Between a nightstand's body and each of its two tube legs goes a flat connecting piece, 6,000 a year. Measure inwards from the side wall's inner face, and fore and aft from mid-depth. The leg's 12 mm steel tube runs fore and aft beneath, 8 mm in, and is welded on; its straight part reaches 154 mm each way. Above are the 15 mm bottom panel and, flush with it, the lower edge of the 15 mm side wall, which needs support too. The panel has connector cams 34 mm in, at 112 mm each way, which must stay reachable with a screwdriver. The body is 380 deep. Each piece carries 250 N down, and a sideways push of 100 N at floor level, 137 mm below the panel. The buyer attaches it from below.

It has to be welded to steel tube, so I make it of mild steel, 60 × 316 × 3 mm. It reaches 6 mm under the side wall. If the whole 250 N came down there, the bending stress beside the tube would be 250 × 11 / (316 × 3² / 6) = 6 MPa.

The sideways push decides the screws. It prises the strip about its inner edge, 54 mm in. Four countersunk holes lie 30 mm in, 24 mm from that edge, so each screw sees 100 × 137 / (24 × 4) = 143 N. Nearer the tube the pull would fall, but the screwdriver's handle needs the 16 mm that is left there. The holes are 48 and 144 mm each way from the middle.

Two 12 mm openings under the cams let them be tightened with the leg on. Outline and holes are stamped, and the countersinks are drilled afterwards. The corners are rounded to 4 mm.

CAD program (CadQuery, mm):

```python
"""Mounting strip, drawn upside down: z = 0 is its underside, which takes the tube and the screw heads.

The origin is at mid-depth, 24 mm inwards from the side wall's inner face; +X points outwards.
"""

import cadquery as cq

WIDTH = 430
BOARD = 15
INNER = WIDTH - 2 * BOARD
CAM_EDGE = 34
CAM_YS = (-112, 112)
STRIP_L, STRIP_W, STRIP_T, STRIP_R, STRIP_X = 316, 60, 3, 4, 176  # it reaches under the side and carries it
LEG_SCREW_X, LEG_SCREW_YS = 170, (-144, -48, 48, 144)  # far enough from the tube for a screwdriver's handle
CAM_ACCESS = 12  # holes in the strip, through which the bottom's cams are tightened
STRIP_HOLES = [(LEG_SCREW_X - STRIP_X, y) for y in LEG_SCREW_YS]
ACCESS_HOLES = [(INNER / 2 - CAM_EDGE - STRIP_X, y) for y in CAM_YS]
LEG_SCREW_D = 4
LEG_SCREW_HOLE = 4.5


strip = (
    cq.Workplane("XY")
    .rect(STRIP_W, STRIP_L)
    .extrude(-STRIP_T)
    .edges("|Z")
    .fillet(STRIP_R)
    .faces(">Z")
    .workplane(origin=(0, 0, 0))
    .pushPoints(STRIP_HOLES)
    .cskHole(LEG_SCREW_HOLE, 2 * LEG_SCREW_D, 90)
    .faces(">Z")
    .workplane(origin=(0, 0, 0))
    .pushPoints(ACCESS_HOLES)
    .hole(CAM_ACCESS)
)

result = strip
```
